A terminal box stands on a motor's flat top, and four winding leads rise into it through the joint. Dust and oil mist must stay out of that joint.

Take the centre of the box's foot as datum. The foot is 35 × 29 mm with 4 mm corner radii. The motor's flat runs on past the foot in x, but in y it is only 28 mm wide, centred under the foot, with its edges rounded 0.8 mm. The lead hole, 10 mm in both motor and box and lined with a rubber sleeve, is at (0, 5). Four metal bosses on the foot, 7 mm across at the tip and 7.2 at the root, stand at (±10.2, ±7) and touch the motor in bare spots 8.5 mm across, cut 0.3 mm deep into its flat. They carry the screws' clamping force and the earth path, and hold the two faces 1.2 mm apart. Nothing may creep under them.

The motor's surface runs warm. One for each motor, 6,000 a year.

The bosses fix the gap at 1.2 mm whatever the screw torque, so the gasket only has to fill it with a steady pressure. Soft NBR 1.5 mm thick is squeezed by 20%, and it stands oil mist. It is cut from sheet with a steel-rule die.

The outline follows the foot. Not all of the face seals: the motor's flat is level over 28 − 2 × 0.8 = 26.4 mm in y, so 1.3 mm of rubber on each side lies beyond it, and over the spots round the bosses the rubber is not squeezed. Holes for the bosses are 7.4 mm: 0.1 to 0.2 mm of room all round keeps rubber from being trapped under the metal, where it would spoil both the stop and the earth contact.

The lead hole stays at 10 mm, level with the metal. Between it and the two nearest boss holes the web is only 1.7 mm, the weak place of the piece. It needs a sharp die and careful stripping. To the outer edge at least 3.6 mm of rubber remains. The band that seals is narrower: from a spot to the end of the level flat it is 13.2 − 7 − 4.25 = 1.95 mm. It runs unbroken round all the holes, which is enough against dust and oil mist.

The part in build123d (millimetres):

```python
"""Box gasket."""

from build123d import *

BOX_R = 4
FOOT = (35, 29)
LEAD_AT = (0, 5)
LEAD_HOLE = 10
RUBBER = 1.5
FOOT_BOSS = 7
BOX_SCREWS = [(x, y) for x in (-10.2, 10.2) for y in (-7, 7)]

with BuildPart() as gasket:
    with BuildSketch():
        RectangleRounded(*FOOT, BOX_R)
        with Locations(LEAD_AT):
            Circle(LEAD_HOLE / 2, mode=Mode.SUBTRACT)
        with Locations(BOX_SCREWS):
            Circle(FOOT_BOSS / 2 + 0.2, mode=Mode.SUBTRACT)
    extrude(amount=RUBBER)

result = gasket.part
```
